Sixteen of these go into every robot, 960 a year, so keep it simple. Each is a planet in an arm joint's reduction stage, between a 16-tooth sun and a 64-tooth ring, both module 1. It runs 20 mm from the sun's axis on a fixed, hardened 8 mm m6 pin, through a needle cage 8 x 11 x 13 mm that has no rings of its own. A bearing plate on one side and the planet carrier on the other are 14 mm apart, and they are all that keeps gear and cage in place endwise. The sun and the ring each push on it with 840 N, 970 N at peak, in both directions. Grease, sealed in.

Sun and ring settle the tooth count: (64 - 16) / 2 = 24. The two tooth forces add up to 1.7 kN on the pin. A greased bronze bush 13 mm long would bear that, at 16 N/mm2 and about five turns a minute, but its friction (0.1 x 1.7 kN x 4 mm = 0.7 N m a planet) would cost the stage about 5% of its torque, hence the needles. Without rings, they roll directly in the gear's bore.

So the bore is a bearing race. The gear is 16MnCr5, turned, hobbed and case-hardened, and the bore is ground afterwards to 11.02 H6. With an m6 pin and 3 mm for the needles, that leaves 0.005 to 0.025 mm of play. Between bore and tooth root there are still 5.2 mm of steel.

The teeth are 13 mm wide, as wide as the cage. On each side a narrow boss stands 0.4 mm proud, so that only this ring, 14 mm across, rubs on the walls and not the teeth. Over the bosses the gear is 13.8 mm, with 0.1 mm to spare on each side.

The part in CadQuery (millimetres):

```python
"""Planet gear."""

import math
import cadquery as cq

PLANET_TEETH = 24
PLANET_W = 13
PLANET_BORE = 11.02  # leaves a K 8 x 11 x 13 needle cage its running play on an m6 dowel
PLANET_GEAR = (PLANET_TEETH, PLANET_BORE, PLANET_W, 0.4)
SPUR_BACKLASH = 0.12


def gear_sketch(teeth, backlash, addendum=1, dedendum=1.25):
    """Involute teeth, module 1, 20 degrees, the first on +x."""
    pitch, pressure = teeth / 2, math.radians(20)
    base, root, tip = pitch * math.cos(pressure), pitch - dedendum, pitch + addendum
    foot = max(base, root)
    middle = (foot + tip) / 2

    def flank(r, side, k):
        roll = math.acos(base / max(r, base))
        half = math.pi / 2 / teeth - backlash / 2 / pitch + math.tan(pressure) - pressure - math.tan(roll) + roll
        angle = 2 * math.pi * k / teeth + side * half
        return (r * math.cos(angle), r * math.sin(angle))

    sketch = cq.Workplane("XY").moveTo(*flank(root, 1, -1))
    for k in range(teeth):
        sketch = sketch.lineTo(*flank(root, -1, k))
        if foot > root:
            sketch = sketch.lineTo(*flank(foot, -1, k))
        sketch = (
            sketch.threePointArc(flank(middle, -1, k), flank(tip, -1, k))
            .lineTo(*flank(tip, 1, k))
            .threePointArc(flank(middle, 1, k), flank(foot, 1, k))
        )
        if foot > root:
            sketch = sketch.lineTo(*flank(root, 1, k))
    return sketch.close()


def spur_gear(teeth, bore, width, hub):
    """Module 1."""
    boss = 14
    hubs = cq.Workplane("XY", origin=(0, 0, -hub)).circle(boss / 2).extrude(width + 2 * hub)
    return (
        gear_sketch(teeth, SPUR_BACKLASH)
        .extrude(width)
        .union(hubs)
        .faces(">Z")
        .workplane(origin=(0, 0, 0))
        .hole(bore)
        .faces("<Z or >Z")
        .edges(cq.selectors.RadiusNthSelector(0))
        .chamfer(0.3)
    )


result = spur_gear(*PLANET_GEAR)
```
